In a 200 V servo motor, each side of each coil must be insulated from the stator steel and from the next phase in the same slot. Datum: motor axis and middle of the 40 mm stack, tooth along x.

- Half slot to be lined: shoe back at x = 22.2, tooth side at y = 3, slot floor at x = 33.3. The middle of the slot runs at 15° from the axis.
- Moulded insulation lies flush in the last 2.9 mm at each end; the joint must be covered.
- At each end the wire turns across the tooth close to the steel.
- The coil is wound with the part already in place, so the slot must be open until then.
- Space is short: every tenth of a millimetre costs copper.
- Test voltage 1500 V; winding up to 130 °C.
- 1.2 million a year.

Thickness decides this part. Polyester film of 0.2 mm sees 1500 / 0.2 = 7.5 kV/mm in the test, well within what the film stands, and takes little from the slot. It is die-cut flat and folded hot.

The section covers shoe back, tooth side and slot floor in one piece, so no seam faces the steel. A fourth leg is a flap. It stands open while the wire goes on, then folds over the coil 0.05 mm off the slot's middle. With the neighbour's flap, two films part the phases.

Lengthwise the film covers the whole 2.9 mm of moulded insulation, and at shoe, floor and flap it runs on 3.5 mm past the stack. Along the tooth it stops level with the steel, because there the wire turns and would crease it.

CAD program (CadQuery, mm):

```python
"""Slot liner. Wraps one side of a coil all round; the flap stands open for winding. Origin in the middle of the stack."""

import math
import cadquery as cq

TEETH = 12
STACK = 40
TOOTH_ANGLE = 360 / TEETH
TOOTH_W = 6
SHOE_BACK = 22.2
YOKE_FACE = 33.3
FILM, FILM_OVER, FILM_PLAY, FLAP_END = 0.2, 3.5, 0.05, 21.2  # slot liner: thickness, length past the stack, off the slot's middle, end of its flap


def polar(radius, angle):
    return radius * math.cos(math.radians(angle)), radius * math.sin(math.radians(angle))


SLOT_SLOPE = math.tan(math.radians(TOOTH_ANGLE / 2))
SLOT_IN, SLOT_OUT, SLOT_SIDE = SHOE_BACK, YOKE_FACE, TOOTH_W / 2


def slot_line(x, off):
    """The y at x of a line that runs so far beside the middle of the slot."""
    return x * SLOT_SLOPE - off / math.cos(math.radians(TOOTH_ANGLE / 2))


def slot_liner_back():
    """The corners of the liner's outer face: shoe, tooth, yoke, and the flap that parts the phases."""
    return [(SLOT_IN, slot_line(SLOT_IN, 2 * FILM_PLAY + FILM)), (SLOT_IN, SLOT_SIDE), (SLOT_OUT, SLOT_SIDE),
            (SLOT_OUT, slot_line(SLOT_OUT, FILM_PLAY)), (FLAP_END, slot_line(FLAP_END, FILM_PLAY))]


start, *folds, end = slot_liner_back()
dx, dy = polar(FILM, TOOTH_ANGLE / 2 - 90)
flap_in = (end[0] + dx, end[1] + dy)
inner_folds = [(SLOT_OUT - FILM, slot_line(SLOT_OUT - FILM, FILM_PLAY + FILM)), (SLOT_OUT - FILM, SLOT_SIDE + FILM),
               (SLOT_IN + FILM, SLOT_SIDE + FILM)]
liner = (
    cq.Workplane("XY", origin=(0, 0, -(STACK / 2 + FILM_OVER)))
    .polyline([start, *folds, end, flap_in, *inner_folds, (SLOT_IN + FILM, start[1])])
    .close()
    .extrude(STACK + 2 * FILM_OVER)
)
for corners, radius in ((folds, 2 * FILM), (inner_folds, FILM)):
    for x, y in corners:
        liner = liner.edges(cq.selectors.NearestToPointSelector((x, y, 0))).fillet(radius)

# along the tooth it ends with the stack, where the wire turns
liner = liner.cut(
    cq.Workplane("XY")
    .pushPoints([(YOKE_FACE, 0, way * (STACK / 2 + FILM_OVER)) for way in (-1, 1)])
    .box(YOKE_FACE, 2 * (SLOT_SIDE + 2 * FILM), 2 * FILM_OVER)
)

result = liner
```
